- Ties the two upright legs that carry a robot's head, so that they don't lean when a child pushes it sideways with 80 N.
- Datum: middle of the head's nodding axis; x to the rear.
- Legs: steel, 3 thick and 54 wide, inner faces 39 to each side, feet 141.5 below the axis. Each has three 4.8 holes at x = 20, 18, 67 and 116 below the axis, reached only from outside.
- Nodding motor between the legs: 25 diameter, lying across, 45 below the axis. It must come out without disturbing the legs.
- Five leads climb behind the motor.
- Room: up to x = 35, where the nodding head passes.
- One in each robot, 2,000 a year.

Alone, each leg is a 3 mm strip bending from its foot. With 40 N on each, the head would move 40 × 141.5³ / (3 × 210,000 × 121.5) = 1.5 mm. A plain cross bar would let the legs fold beside it, so the brace is a channel whose flanges stiffen them over 114 mm, from 10 to 124 mm below the axis.

It is 2 mm aluminium, laser cut and bent twice. The flanges are 78 mm apart outside and lie flat on the legs. The web stands at the rear, 29 to 31 mm behind the axis. That leaves the front open for the motor, a way for the leads behind it, and 4 mm to the limit of the room.

The screws come from outside and no spanner fits inside, so each flange has three 5.4 mm holes for pressed-in M4 nuts.

The model, in build123d:

```python
"""Yoke brace. x runs to the rear from the nodding axis; z is the height over the floor, with that axis at z = 715."""

import math
from build123d import *

SHEET, PLATE = 2, 3
CLINCH = {3: (4.2, 6.3, 1.5), 4: (5.4, 7.9, 2), 5: (6.4, 8.7, 2)}  # self-clinching nuts by thread: hole, body, height
M3_NUT, M4_NUT, M5_NUT = (hole for hole, *_ in CLINCH.values())
YOKE_Y = 42
BRACE_X, BRACE_Z, BRACE_SCREW_X, BRACE_SCREW_Z = (13, 31), (591, 705), 20, (599, 648, 697)  # a channel ties the legs together behind the tilt motor


def bent(plane, line, width, thickness=SHEET):
    """A strip bent square along the corners of its middle line, lying to both sides of the plane."""
    points = [Vector(p) for p in line]
    lefts = [Vector(0, 0, thickness / 2).cross((b - a).normalized()) for a, b in zip(points, points[1:])]
    shifts = [lefts[0], *(a + b for a, b in zip(lefts, lefts[1:])), lefts[-1]]
    with BuildPart() as strip:
        with BuildSketch(plane) as section:
            Polygon(*[p + s for p, s in zip(points, shifts)], *[p - s for p, s in zip(points, shifts)][::-1], align=None)
            for point, shift, a, b in zip(points[1:], shifts[1:], lefts, lefts[1:]):
                inward = shift * math.copysign(1, a.cross(b).Z)
                fillet(section.vertices().sort_by_distance(point + inward)[0], thickness)
                fillet(section.vertices().sort_by_distance(point - inward)[0], 2 * thickness)
        extrude(amount=width / 2, both=True)
    add(strip.part)


def holes(plane, diameter, points, depth=PLATE):
    with Locations(plane), Locations(*points):
        Cylinder(diameter / 2, 2 * depth, mode=Mode.SUBTRACT)


(front, rear), (bottom, top), flange = BRACE_X, BRACE_Z, YOKE_Y - PLATE - SHEET / 2
web = rear - SHEET / 2
with BuildPart() as brace:
    bent(Plane.XY.offset((bottom + top) / 2), [(front, -flange), (web, -flange), (web, flange), (front, flange)], top - bottom)
    holes(Plane.XZ, M4_NUT, [(BRACE_SCREW_X, z) for z in BRACE_SCREW_Z], YOKE_Y)

result = brace.part
```
